- Inside a robot's wrist, this shaft links a toothed-belt pulley to a small mitre gear.
- Positions count from the point where the mitre gears' axes cross.
- Mitre gear: 10 mm bore, hub from 11 to 28 mm, 3 mm keyway; a 0.5 mm shim of 10 × 16 mm lies behind it.
- Two ball bearings, 10 × 22 × 6 mm, at 33 to 39 mm and 55 to 61 mm, with a spacer sleeve between their inner rings. The inner rings must not creep.
- Pulley: 10 mm bore from 61 to 78.5 mm, 3 mm keyway, its boss against the outer bearing. It is removed for service.
- Keys: 3 × 3 × 12 mm, round ends.
- Torque up to 1.3 N m, both ways; about 5,900 rpm.
- 800 a year.

The bought parts set a 10 mm shaft, and torque is no trouble: 1.3 N m twists the plain section at about 7 MPa. 42CrMo4 bar, turned, gives firm key seats and threads.

One 13 mm collar from 28.5 to 33 mm does two jobs. The shim and mitre gear bear on its inner face, the first bearing on its outer. Bearing, spacer, bearing and pulley then form one stack, so the pulley's screw clamps inner rings and does not load the balls.

Under the bearings the shaft is 10.01 mm, a light press. At both ends it is 9.98 mm, so gear and pulley slide on.

The shaft stops 0.5 mm short of the outer end of each hub. Washers under M4 end screws therefore press on the hubs. Both threads are 10 mm deep. The two key seats, 1.8 mm deep, lie in one line and are milled with the shaft in V-blocks.

CAD program (CadQuery, mm):

```python
"""Bevel shaft."""

import math
import cadquery as cq

PLAY = 0.04  # taken off every spigot that slides into its pilot bore
GRIP = 0.02  # added to a journal, or taken off a seat, that is pressed; half of it for most bearing rings
M4_PITCH, M4_CORE = 0.7, 3.3
POINT = 0.5 / math.tan(math.radians(70))  # length of a 140 degree drill point, per mm of diameter


def tapped_hole(d, pitch, core, depth):
    """The cutter for a tapped hole that opens at the origin and runs down along -z."""
    deep = depth + 3 * pitch  # a tap needs room below it
    return (
        cq.Workplane("XZ")
        .polyline([(0, 0), (d / 2, 0), (d / 2, -depth), (core / 2, -depth), (core / 2, -deep), (0, -deep - POINT * core)])
        .close()
        .revolve(360, (0, 0), (0, 1))
    )


SMALL_SHAFT = 10
KEY_LONG = 12


def key_seat(z):
    floor = SMALL_SHAFT / 2 - 1.8
    return (
        cq.Workplane("YZ", origin=(floor, 0, z + KEY_LONG / 2))
        .slot2D(KEY_LONG, 3, 90)
        .extrude(SMALL_SHAFT / 2 - floor)
    )


PULLEY_FLOOR = 17.5
MITRE_HUB = (11, 28)
MITRE_SHIM = (10, 16, 0.5)  # behind each hub; picked in steps of 0.1 to set the mesh
TRUNNION_Y = (33, 61)
BEVEL_KEYS, BEVEL_SHOULDER = (14, 64), MITRE_HUB[1] + MITRE_SHIM[2]
BEVEL_ENDS = (MITRE_HUB[0] + 0.5, TRUNNION_Y[1] + PULLEY_FLOOR - 0.5)

seat_r = (SMALL_SHAFT - PLAY / 2) / 2
journal_r = (SMALL_SHAFT + GRIP / 2) / 2
collar_r = 13 / 2

shaft = (
    cq.Workplane("XZ")
    .polyline([
        (0, BEVEL_ENDS[0]),
        (seat_r, BEVEL_ENDS[0]),
        (seat_r, BEVEL_SHOULDER),
        (collar_r, BEVEL_SHOULDER),
        (collar_r, TRUNNION_Y[0]),
        (journal_r, TRUNNION_Y[0]),
        (journal_r, TRUNNION_Y[1] - 0.5),
        (seat_r, TRUNNION_Y[1]),
        (seat_r, BEVEL_ENDS[1]),
        (0, BEVEL_ENDS[1]),
    ])
    .close()
    .revolve(360, (0, 0), (0, 1))
    .faces("<Z or >Z")
    .edges()
    .chamfer(0.5)
)

for z in BEVEL_KEYS:
    shaft = shaft.cut(key_seat(z))

screw_thread = tapped_hole(4, M4_PITCH, M4_CORE, 10)
# Gear screw thread
shaft = shaft.cut(screw_thread.rotate((0, 0, 0), (1, 0, 0), 180).translate((0, 0, BEVEL_ENDS[0])))
# Pulley screw thread
shaft = shaft.cut(screw_thread.translate((0, 0, BEVEL_ENDS[1])))

result = shaft
```
